- Two of these, one turned over, form a short duct. It takes cold air from a cooler through a divider, so that the cooler can't draw it in again.
- Datum: centre of the divider's opening, on the face toward the cooler; x toward the cooler, y across, z up.
- The divider's opening is 255 x 40 mm. Rivets of 4.8 mm go through it at y -100, 0 and 100, z ±35.
- The cooler's outlet, also 255 x 40 mm, faces it at x 97. A soft foam ring round the outlet, 6 mm thick and 273 x 58 mm outside, wants a third of squeeze. The cooler is only pressed against, never fastened.
- The halves meet at z 0. Foam tape, 85 mm wide, is wound round both and seals the seams.
- Inside: 0.075 m³/s at about 14 °C. Outside: 27 °C at 50% humidity.
- 600 a year.

Split at mid-height, the duct needs only one shape, and each half is an open channel that a press brake can fold. I use 1.2 mm galvanised sheet, which stands some dampness without paint.

Each half is 263 mm wide and 24 mm high outside. Together they stand 4 mm outside the outlet all round, so their edge meets the foam ring near its middle and doesn't narrow the stream. Inside there are 261 x 45.6 mm, which the air passes at 0.075/0.0119 = 6.3 m/s.

The length is 93 mm. That leaves 4 mm to the cooler's face and squeezes the 6 mm foam by a third. The foam also takes up small errors in the cooler's position.

At the divider, a flange 23 mm high is folded outward, with three 4.9 mm rivet holes. Relief cuts at its ends let it fold without tearing the channel. The rest of the outside is smooth, so that the tape lies close and keeps the cold steel from sweating.

The part in build123d (millimetres):

```python
"""Duct half.

The part is drawn from the brief's datum. DIVIDER_X, FRONT_X (the cooler's face), OUTLET_Y and OUTLET_Z are measured
from another origin, that of the whole unit; only the differences between them are used here.
"""

import math
from itertools import product as combinations_of
from build123d import *

SHEET = 1.2  # thickness
RIVET_HOLE = 4.9
DIVIDER_X = -85
DUCT_LAP, DUCT_GAP = 4, 4  # round the outlet; to the cooler's face
DUCT_FLANGE, DUCT_RIVET, DUCT_ROW = 23, 11, (-100, 100, 3)
OUTLET_Y = (-185, 70)
OUTLET_Z = (390, 430)
OUTLET_SIZE = (OUTLET_Y[1] - OUTLET_Y[0], OUTLET_Z[1] - OUTLET_Z[0])
FRONT_X = 12
X = Vector(1, 0, 0)
Z = Vector(0, 0, 1)
CUT = Mode.SUBTRACT


def row(first, last, count):
    return [first + (last - first) * k / (count - 1) for k in range(count)]


def seat(point, out, across=None):
    """The place of a part that sits at point, with its z axis along out."""
    return Location(Plane(point, x_dir=across, z_dir=out))


def seats(xs, ys, zs, out):
    """A row or grid of seats; each coordinate is one value or several."""
    return [seat(point, out) for point in combinations_of(*(v if isinstance(v, (list, tuple)) else [v] for v in (xs, ys, zs)))]


DUCT_WIDTH, DUCT_HEIGHT = (size + 2 * DUCT_LAP for size in OUTLET_SIZE)
DUCT_LENGTH = FRONT_X - DUCT_GAP - DIVIDER_X
DUCT_HOLES = seats(-SHEET, row(*DUCT_ROW), DUCT_HEIGHT / 2 + DUCT_RIVET, -X)


def holes(places, d, reach=6):
    with Locations(*places):
        Cylinder(d / 2, 2 * reach, mode=CUT)


def flange(start, end, back, rise, length, t, mitres=(0, 0), relief=False):
    """A square fold. Its outside corner runs from start to end; the sheet lies toward back and the flange stands toward rise.
    With relief, the sheet is first cut back for the fold and slit at both its ends."""
    start, run, r = Vector(start), (Vector(end) - Vector(start)).length, 2 * t
    along = (Vector(end) - start) / run

    def face(*corners):
        return Face(Wire.make_polygon([start + along * s + back * u + rise * v for s, u, v in corners]))

    if relief:
        slit = 1.25 * t
        notch = [(-slit, -t), (-slit, r + t), (0, r + t), (0, r), (run, r), (run, r + t), (run + slit, r + t), (run + slit, -t)]
        extrude(face(*[(s, u, 0) for s, u in notch]), t, rise, mode=CUT)
    revolve(face((0, r, 0), (run, r, 0), (run, r, t), (0, r, t)), Axis(start + (back + rise) * r, rise.cross(back)), 90)
    extrude(face((0, 0, r), (run, 0, r), (run - mitres[1], 0, length), (mitres[0], 0, length)), t, back)


def setback(radius, into, out):
    """From a corner to where its bend begins."""
    return radius * math.tan(math.radians(into.get_angle(out) / 2))


def folded(corners, t, radii=None):
    """Section of a folded strip: corners lie on one face, with the metal on their left; radii are inside."""
    corners = [Vector(*corner) for corner in corners]
    ways = [(b - a).normalized() for a, b in zip(corners, corners[1:])]
    lefts = [Z.cross(way) for way in ways]
    edges = [Edge.make_line(corners[k], corners[k] + lefts[k] * t) for k in (0, -1)]
    for depth in (0, t):
        last = corners[0] + lefts[0] * depth
        for k, inside in enumerate(radii or [t] * (len(corners) - 2)):
            hand = math.copysign(1, ways[k].cross(ways[k + 1]).Z)
            r = inside + t * (hand > 0)
            centre = corners[k + 1] - ways[k] * setback(r, ways[k], ways[k + 1]) + lefts[k] * hand * r
            arc = [centre + left * (depth - hand * r) for left in (lefts[k], (lefts[k] + lefts[k + 1]).normalized(), lefts[k + 1])]
            edges += [Edge.make_line(last, arc[0]), Edge.make_three_point_arc(*arc)]
            last = arc[2]
        edges.append(Edge.make_line(last, corners[-1] + lefts[-1] * depth))
    section = Face(Wire(edges))
    return section if section.normal_at().Z > 0 else -section


y, z = DUCT_WIDTH / 2, DUCT_HEIGHT / 2
with BuildPart() as duct:
    with BuildSketch(Plane.YZ):
        add(folded([(y, 0), (y, z), (-y, z), (-y, 0)], SHEET))
    extrude(amount=DUCT_LENGTH)
    flange((0, 10 - y, z - SHEET), (0, y - 10, z - SHEET), X, Z, DUCT_FLANGE, SHEET, relief=True)
    holes(DUCT_HOLES, RIVET_HOLE)

result = duct.part
```
